- Stiffens the corner between the underside of a robot boom and its root flange. One stands 100 mm to each side of the boom's centreline.
- Datum: the corner of underside and flange, at 90°, with a weld seam along it.
- Below the underside, the flange goes on for 77 mm. The underside is free for more than 1 m along the boom.
- Flange screws M20, with 30 mm heads, sit 160 mm from the centreline and 52 mm below the underside. They are tightened along the boom.
- Load: 11 kN m at the flange presses the 376 mm high boom's bottom plate with about 30 kN in all.
- Quantity: 120 a year.

A knee spreads the bottom plate's push over the flange, so it doesn't all pass through one cross seam. The flange offers only 77 mm of height, so the knee is long and low: 520 mm along the boom and 72 mm down the flange, with 5 mm left for the weld.

It tapers to a tip just 5 mm high. Stiffness therefore fades out along the boom, and there is no hard step at the end of the weld. The inner corner is cut off by 10 × 10 mm to pass over the existing seam.

I use 12.7 mm S235 plate. Even if the two knees took the whole 30 kN, each would see 15,000 / (12.7 × 62) = 19 MPa beside the flange. The outer face lies 106 mm from the centreline and the screw heads begin at 145 mm, so a socket has 39 mm beside it.

The outline is laser cut, and nothing is machined.

CAD program (build123d, mm):

```python
"""Boom knee. The origin is the corner of underside and flange; x runs out along the boom, y down the flange."""

import functools
from build123d import *

HERE = Location()
P13 = 12.7


def span(size, middle=0):
    return middle - size / 2, middle + size / 2


def outline(points, radius=0):
    """A polygon; a point may carry a corner radius of its own."""
    with BuildSketch() as sketch:
        turn = sum(a[0] * b[1] - a[1] * b[0] for a, b in zip(points, [*points[1:], points[0]]))
        Polygon(*[p[:2] for p in points[:: 1 if turn > 0 else -1]], align=None)
        for p in points:
            if r := p[2] if len(p) > 2 else radius:
                fillet(sketch.vertices().sort_by_distance((*p[:2], 0))[0], r)
    return sketch.sketch


def prism(sketch, at, start, end, mode=Mode.ADD):
    extrude(at * Pos(0, 0, start) * sketch, end - start, dir=Plane(at).z_dir, mode=mode)


def gusset(long, high, t, tip=12, top=12):
    with BuildPart() as p:
        prism(outline([(10, 0), (long, 0), (long, tip), (top, high), (0, high), (0, 10)]), HERE, *span(t))
    return p.part


@functools.cache
def make_boom_knee():
    return gusset(520, 72, P13, 5)


result = make_boom_knee()
```
